Customers break corners, so the left rear corner round a drone's rotor duct must be a spare that they fit without drilling. Plan positions are from the duct's centre, outward then aft; heights are above ground; all in mm.

The bore is 305 and the blades sweep 292. The outside lies 166 outward and 162 aft, with a 159 corner radius. At the tail, the shell overhangs from −34.8 to −10 outward, underside at 139. At the flank it overhangs from −34.8 to −10 aft, underside at 164. Pilot holes for 2.9 screws from below are at (−23, 157) and (157, −22).

A metal rib, 6 high and 10 wide, but only 6.3 wide straight aft of the centre, follows the duct from radius 154.1 and enters from below; its underside is at 130 and 150 at those holes. It runs on past both ends of the corner into the shell, where two more such screws hold it, at (−80, 139) and (139, −80). Shells stray by 0.8. The 12.3 kg aircraft may bump at 1.5 m/s. Volume: 40 a year.

The rib gives the stiffness; this piece gives the duct its shape and holds the rib. It is a hollow PA12 band with 2 mm walls, 3.5 mm on the outside, sintered because one corner at 40 a year does not pay for a mould.

The rib's groove is open below and has 0.6 mm on each flank for elastic glue, since PA12 grows more with warmth than metal. That leaves 1 mm of wall beside it, all that the slim band allows.

Each end is the lower half of a lap, so the guard drops straight down once its screws are out. The screws pass 4.5 mm holes, which with a 2.9 mm shank float 0.8 mm each way. The ends have the same 0.8 mm gap for what the shells stray. With the rib I estimate that blades of 292 mm, which leave a gap of 6.5, stay clear only up to 0.8 to 1.2 m/s, short of the 1.5 m/s target. The give grows with the speed, so the gap has to be 6.5 × 1.5 / 0.8 = 12.2 mm. I therefore ask the rotors' designer for propellers of 279 mm in the four corner ducts. This piece keeps its bore of 305, in which they leave 13 mm, enough for 0.8 × 13 / 6.5 = 1.6 m/s. With two blades they would lift about a sixth less, so I ask for three: half as much blade again makes up for that, at about 5% more torque. With the full payload the front motors then hover at 0.42 × 1.05 = 0.44 N m, and they bear 0.5. Until these propellers are fitted, the speed near walls must be held to 0.8 m/s.

The part in CadQuery (millimetres):

```python
"""Rear left guard, where it sits on the aircraft: x points outward from the centre line, y aft from mid-length, z up from the ground. The duct's centre is at x 184, y 328."""

import math
import cadquery as cq

LENGTH, WIDTH = 980, 700
FRONT_R, REAR_R = 165, 159  # corners of the outline
WALL = 2
PITCH = 328
CORNER_X, MIDDLE_X = 184, 192
CORNER_BORE, MIDDLE_BORE = 305, 292
FLAT_X, FLAT_Z, FLAT_FRONT, FLAT_REAR = 41, 228, -245, 88  # the flat facet of the spine
NOSE_Z = 202
TAIL_RAMP = [(250, 209), (PITCH, 197), (LENGTH / 2, 157)]  # y, z
EDGE_R, UNDER_R = 3.5, 3  # rounding of the outer edge and of the ducts' outlets
CREST_X, CREST_Y = WIDTH / 2 - EDGE_R, LENGTH / 2 - EDGE_R
WEB_Y = 161  # the webs between the ducts, which carry the legs
STATIONS = (0, 41, 56, 78, 96, 140, 190, 250, 300, 360)
DECK = {
    -490: (210, 205, 201, 193, 186, 175, 167, 157, 149, 141),
    -420: (219, 213, 208, 200, 192, 178, 167, 156, 147, 139),
    -350: (227, 220, 215, 207, 199, 183, 168, 155, 146, 138),
    -290: (233, 225, 220, 212, 205, 188, 170, 155, 147, 140),
    -235: (237, 228, 223, 215, 208, 190, 171, 156, 149, 142),
    -160: (237, 228, 223, 215, 208, 191, 171, 157, 150, 143),
    -80: (237, 228, 223, 216, 209, 193, 175, 161, 152, 144),
    0: (236, 228, 224, 218, 213, 200, 187, 174, 165, 157),
    90: (235, 228, 224, 219, 215, 207, 199, 189, 182, 175),
    160: (229, 222, 219, 216, 213, 207, 201, 192, 186, 181),
    200: (225, 218, 215, 212, 210, 205, 200, 192, 186, 181),
    260: (219, 212, 210, 206, 203, 199, 195, 190, 186, 182),
    328: (209, 205, 202, 197, 190, 185, 182, 180, 179, 180),
    410: (191, 188, 184, 173, 161, 159, 162, 168, 173, 178),
    490: (169, 166, 164, 158, 153, 154, 156, 162, 168, 174),
}
BELLY = {  # inboard of the ducts' outlets
    -490: (113, 113, 113, 123, 131, 136, 139, 129, 118, 110),
    -420: (126, 126, 126, 129, 132, 134, 133, 124, 115, 108),
    -350: (136, 136, 135, 133, 131, 126, 120, 115, 112, 109),
    -290: (123, 123, 122, 120, 118, 115, 112, 112, 113, 113),
    -235: (97, 97, 96, 95, 94, 95, 99, 99, 99, 111),
    -160: (90, 90, 90, 90, 91, 94, 99, 98, 97, 105),
    -80: (88, 88, 88, 88, 89, 94, 99, 99, 101, 107),
    0: (88, 88, 88, 90, 93, 102, 112, 118, 120, 123),
    90: (95, 95, 96, 98, 101, 113, 128, 136, 139, 139),
    160: (95, 95, 95, 95, 95, 106, 131, 138, 141, 142),
    200: (93, 93, 92, 91, 90, 96, 130, 139, 142, 143),
    260: (108, 108, 108, 108, 108, 114, 130, 140, 144, 146),
    328: (123, 123, 123, 123, 124, 127, 132, 139, 145, 148),
    410: (124, 124, 124, 124, 124, 124, 126, 133, 141, 147),
    490: (118, 118, 118, 119, 122, 122, 124, 130, 137, 143),
}
NOSE_CREASE = [(54, -CREST_Y), (52, -456), (40, -420), (24, -377), (17, -PITCH), (25, -283), (FLAT_X, FLAT_FRONT)]
HUMP_CREASE = [(FLAT_X, FLAT_REAR), (46, 112), (51, 136), (54, WEB_Y)]
TAIL_CREASE = [HUMP_CREASE[-1], (52, 198), (41, 238), (25, 282), (17, PITCH), (23, 372), (39, 413), (61, 451), (78, CREST_Y)]
DUCTS = {
    "front": (CORNER_X, -PITCH, CORNER_BORE, (4, 5, 7, 11, 20, 12, 14, 14, 6, 4, 4, 4)),
    "middle": (MIDDLE_X, 0, MIDDLE_BORE, (4, 5, 7, 9, 9, 8, 5, 8, 9, 8, 6, 5)),
    "rear": (CORNER_X, PITCH, CORNER_BORE, (4, 4, 4, 4, 5, 12, 14, 14, 12, 9, 7, 5)),
}
FOOT_H, LEG_TAPER = 3, 7
LEG_ROOT, FOOT_INNER, FOOT_OUTER, LEG_END = 96, 156, 175, 181
LEG_BLEND = [(111, 88), (125, 78), (137, 64), (146, 46), (152, 24)]
LAP, GUARD_X, GUARD_Y = 24, 150, 294  # half laps, and where the guards end
GUARD_FLOAT = 0.8
GUARD_LAPS = [(160, 484), (342.5, 306)]
TAPPING_D = 2.9
RIB_T, RIB_W, RIB_WALL, RIB_PLAY, RIB_HOLE = 6, 10, 1, 0.6, TAPPING_D + 2 * GUARD_FLOAT
RIB_ARC, RIB_SCREWS = (-35, 125), [(158.5, -8.5), (158.5, 98)]  # radii, and degrees round the duct from the aircraft's end toward its side
RIB_EASE, RIB_EASE_SHIFT = 2.5, 3.5  # toward its ends, where it is not bonded, the rib leaves the duct a full wall
RIB_PLANE = (137, 4.5, -2)  # height on the duct's axis, and degrees of rise along x and y


def through(xs, values, x):
    """The value at x on a smooth curve that passes through the given ones and never overshoots them."""
    k = min(max(sum(v <= x for v in xs) - 1, 0), len(xs) - 2)
    rates = [(b - a) / (q - p) for a, b, p, q in zip(values, values[1:], xs, xs[1:])]
    slopes = [rates[0], *(2 * p * q / (p + q) if p * q > 0 else 0 for p, q in zip(rates, rates[1:])), rates[-1]]
    h = xs[k + 1] - xs[k]
    t = (x - xs[k]) / h
    return (1 + 2 * t) * (1 - t) ** 2 * values[k] + t * (1 - t) ** 2 * h * slopes[k] + t * t * (3 - 2 * t) * values[k + 1] + t * t * (t - 1) * h * slopes[k + 1]


def height(lines, x, y):
    return through(list(lines), [through(STATIONS, row, abs(x)) for row in lines.values()], y)


def spine_z(y):
    """Height of the nose ramp, the flat facet and the tail ramp."""
    if y < FLAT_REAR:
        return min(FLAT_Z, FLAT_Z + (y - FLAT_FRONT) * (FLAT_Z - NOSE_Z) / (LENGTH / 2 + FLAT_FRONT))
    return through(*zip((FLAT_REAR, FLAT_Z), *TAIL_RAMP), y)


def top_z(x, y):
    return min(height(DECK, x, y), spine_z(y))


def belly_z(x, y):
    return height(BELLY, x, y)


def leg_drop(x, y):
    """How far the leg reaches below the belly at this point of a web."""
    if abs(y) != WEB_Y or not LEG_ROOT < x < LEG_END:
        return 0
    if x >= FOOT_INNER:
        return (belly_z(x, y) - FOOT_H) * min(1, (LEG_END - x) / (LEG_END - FOOT_OUTER))
    return belly_z(x, y) - through(*zip((LEG_ROOT, belly_z(LEG_ROOT, y)), *LEG_BLEND, (FOOT_INNER, FOOT_H)), x)


def steps(start, end, count):
    return [start + (end - start) * k / count for k in range(count + 1)]


def line(a, b, count):
    return [a, *list(zip(steps(a[0], b[0], count), steps(a[1], b[1], count)))[1:-1], b]


def curve(points):
    return cq.Edge.makeSpline([cq.Vector(*p) for p in points], parameters=list(range(len(points))))


def crests():
    """The outer edge of one side from nose to tail, less its rounding: runs of points for each of the three ducts."""
    def corner(radius, end):
        return [(WIDTH / 2 - radius + (radius - EDGE_R) * math.sin(a), end * (LENGTH / 2 - radius + (radius - EDGE_R) * math.cos(a))) for a in steps(0, math.pi / 2, 6)]

    front, rear = corner(FRONT_R, -1), corner(REAR_R, 1)[::-1]
    side = lambda *ys: [line((CREST_X, a), (CREST_X, b), 5) for a, b in zip(ys, ys[1:])]
    return [[line(NOSE_CREASE[0], front[0], 9), front, *side(front[-1][1], -280, -230, -WEB_Y)], side(-WEB_Y, -95, -45, 45, 95, WEB_Y), [*side(WEB_Y, 230, 280, rear[0][1]), rear, line(rear[-1], TAIL_CREASE[-1], 9)]]


def creases():
    """The edge of the spine from nose to tail, in runs of points."""
    node = (FLAT_X, -WEB_Y)
    return [NOSE_CREASE, line(NOSE_CREASE[-1], node, 4), line(node, HUMP_CREASE[0], 16), HUMP_CREASE, TAIL_CREASE]


def web(start, legs):
    """The middle of a web from the spine to the outer edge, in runs of points."""
    stops = [(x, start[1]) for x in (start[0], LEG_ROOT, FOOT_INNER, FOOT_OUTER, LEG_END, CREST_X)]
    if not legs:
        return [line(start, stops[-1], 12)]
    return [line(a, b, count) for a, b, count in zip(stops, stops[1:], (3, 7, 3, 3, 6))]


def lip(level, reach, radius, inset):
    """(s, z) from a wall at s = 0 round a lip and on along the surface level(s) to s = reach."""
    radius = max((radius ** -4 + (0.75 * reach) ** -4) ** -0.25, inset + 0.6)  # a narrow land takes a smaller lip
    slope = math.atan((level(min(radius + 3, reach)) - level(radius - 3)) / (min(radius + 3, reach) - radius + 3))
    centre = level(radius) - radius / math.cos(slope)
    arc = [(radius - (radius - inset) * math.cos(a), centre + (radius - inset) * math.sin(a)) for a in steps(0, math.pi / 2 - slope, 3)]
    start, off = arc[-1][0], arc[-1][1] - level(arc[-1][0]) + inset
    return arc + [(s, level(s) - inset + off * (reach - s) / (reach - start)) for s in steps(start, reach, 3)[1:]]


def duct_profile(name, x, y, inset):
    """The skin's section from a point of the belly round the duct's wall to the same point of the deck."""
    cx, cy, bore, radii = DUCTS[name]
    far = math.hypot(x - cx, y - cy)
    reach = far - bore / 2
    at = lambda s: (x + (cx - x) * (reach - s) / far, y + (cy - y) * (reach - s) / far)
    radius = through(range(-30, 391, 30), (radii[-1], *radii, *radii[:2]), math.degrees(math.atan2(y - cy, x - cx)) % 360)
    inlet = lip(lambda s: top_z(*at(s)), reach, radius, inset)
    outlet = [(s, -z) for s, z in lip(lambda s: -belly_z(*at(s)), reach, UNDER_R, inset)][::-1]
    drop = 0 if inset else leg_drop(x, y)
    share = drop / (belly_z(x, y) - FOOT_H)
    taper, sole = LEG_TAPER * share ** 2, share ** 4
    foot = [(s + taper * (reach - s) / reach, z - drop + sole * (outlet[0][1] - z) * (k < 4)) for k, (s, z) in enumerate(outlet)]
    foot[4:] = [(s, z + foot[3][1] - outlet[3][1] + drop) for s, z in foot[4:]]
    return [(*at(s), z) for s, z in (*foot, (inset, outlet[-1][1] + 3), *inlet)]


def edge_profile(x, y, inset):
    """The section of the outer edge, from belly to deck."""
    low, high, radius = belly_z(x, y) + inset, top_z(x, y) - inset, FRONT_R if y < 0 else REAR_R
    if inset:
        return [(x, y, low), (x, y, high)]
    out = cq.Vector(*(math.copysign(max(abs(v) - size / 2 + radius, 0), v) for v, size in ((x, WIDTH), (y, LENGTH)))).normalized() * EDGE_R
    turn = [(math.sin(a), EDGE_R * (1 - math.cos(a))) for a in steps(0, math.pi / 2, 3)]
    return [(x + out.x * s, y + out.y * s, low + z) for s, z in turn] + [(x + out.x * s, y + out.y * s, high - z) for s, z in turn[::-1]]


def lofted(runs, bands):
    """Faces lofted through the rings that the profiles' points form, band by band."""
    rings = [cq.Wire.assembleEdges([curve([profile[k] for profile in run]) for run in runs]) for k in range(bands[-1] + 1)]
    return [face for a, b in zip(bands, bands[1:]) for face in cq.Solid.makeLoft(rings[a:b + 1], b - a == 1).Faces()]


def skin(inset=0.0):
    """The airframe as one solid; with an inset, the room inside its wall."""
    back = lambda runs: [run[::-1] for run in runs[::-1]]
    (ahead, abeam, astern), spine = crests(), creases()
    edge = ahead + abeam + astern
    front_web, rear_web = web(spine[2][0], not inset), web(spine[4][0], not inset)
    borders = {"front": spine[:2] + front_web + back(ahead),
               "middle": spine[2:4] + rear_web + back(abeam) + back(front_web),
               "rear": spine[4:] + back(astern) + back(rear_web)}
    left = [face for name, runs in borders.items() for face in lofted([[duct_profile(name, *p, inset) for p in run] for run in runs], (0, 3, 6, 7, 8, 11, 14))]
    across = lambda p: line(p, (-p[0], p[1]), 3)
    outline = [*edge, across(TAIL_CREASE[-1]), *back([[(-x, y) for x, y in run] for run in edge]), across(NOSE_CREASE[0])[::-1]]
    level = lambda p, run: [(p[0], *q[1:]) for q in edge_profile(*run[0], inset)] if run[0][0] == -run[-1][0] else edge_profile(*p, inset)
    rim = lofted([[level(p, run) for p in run] for run in outline], (0, 1) if inset else (0, 3, 4, 7))
    facets = [cq.Face.makeRuledSurface(*(curve([(side * x, y, surface(x, y) - up * inset) for x, y in run]) for side in (1, -1)))
              for run in spine for surface, up in ((top_z, 1), (belly_z, -1))]
    return cq.Solid.makeSolid(cq.Shell.makeShell([*left, *(face.mirror("YZ") for face in left), *rim, *facets])).fix()


def block(x0, x1, y0, y1, z0=-10, z1=260):
    return cq.Workplane("XY", origin=(x0, y0, z0)).box(x1 - x0, y1 - y0, z1 - z0, centered=False)


def lap_z(x, y):
    return round((top_z(x, y) + belly_z(x, y)) / 2)


def round_duct(radius, angle):
    return (CORNER_X + radius * math.sin(math.radians(angle)), PITCH + radius * math.cos(math.radians(angle)))


def rib_plane():
    """The underside of the guard's rib."""
    z, along_x, along_y = RIB_PLANE
    a, b = math.tan(math.radians(along_x)), math.tan(math.radians(along_y))
    return cq.Plane(origin=(CORNER_X, PITCH, z), xDir=(1, 0, a), normal=(-a, -b, 1))


def on_rib(x, y):
    """The point of the rib's outline that lies, at half its thickness, over this point of the plan."""
    plane = rib_plane()
    middle, up = plane.toWorldCoords((0, 0, RIB_T / 2)), plane.zDir
    z = middle.z - ((x - middle.x) * up.x + (y - middle.y) * up.y) / up.z
    local = plane.toLocalCoords(cq.Vector(x, y, z))
    return (local.x, local.y)


def rib_groove():
    """The groove that the rib enters from below."""
    inner = CORNER_BORE / 2 + RIB_WALL
    outer = inner + RIB_W + 2 * RIB_PLAY
    beyond = math.degrees((RIB_PLAY + GUARD_FLOAT) / inner)
    first, middle, last = steps(RIB_ARC[0] - beyond, RIB_ARC[1] + beyond, 2)
    sector = (
        cq.Workplane("XY")
        .moveTo(*round_duct(inner, first))
        .threePointArc(round_duct(inner, middle), round_duct(inner, last))
        .lineTo(*round_duct(outer, last))
        .threePointArc(round_duct(outer, middle), round_duct(outer, first))
        .close()
        .extrude(200)
    )
    ease_plane = cq.Plane(origin=(*round_duct(-RIB_EASE_SHIFT, sum(RIB_ARC) / 2), 0), xDir=(-1, -1, 0), normal=(0, 0, 1))
    ease = cq.Workplane(ease_plane).circle(inner + RIB_EASE).extrude(200)
    hull = (
        cq.Workplane("XY")
        .rect(WIDTH - 2 * RIB_WALL, LENGTH - 2 * RIB_WALL)
        .extrude(200)
        .edges("|Z")
        .fillet(REAR_R - RIB_WALL)
    )
    below = cq.Workplane(rib_plane()).workplane(offset=-80).rect(500, 500).extrude(80 + RIB_T)
    return sector.cut(ease).intersect(hull).intersect(below)


def guard():
    """A left corner guard; with its rib bonded in, it is screwed from below to two half laps and the shell beyond them, so that it can be changed."""
    (x0, y0), (x1, y1) = GUARD_LAPS
    outside = cq.Workplane(obj=skin()).intersect(block(GUARD_X, WIDTH, GUARD_Y, LENGTH))
    room = cq.Workplane(obj=skin(WALL)).intersect(block(GUARD_X + LAP + 6, WIDTH, GUARD_Y + LAP + 6, LENGTH))
    holes = (
        cq.Workplane(rib_plane())
        .pushPoints([on_rib(*round_duct(*place)) for place in RIB_SCREWS])
        .circle(RIB_HOLE / 2)
        .extrude(20)
    )
    return (
        outside
        .cut(room)
        .cut(block(0, GUARD_X + LAP + GUARD_FLOAT, 440, 500, lap_z(x0, y0)))
        .cut(block(300, WIDTH, 0, GUARD_Y + LAP + GUARD_FLOAT, lap_z(x1, y1)))
        .cut(rib_groove())
        .cut(holes)
    )


result = guard()
```
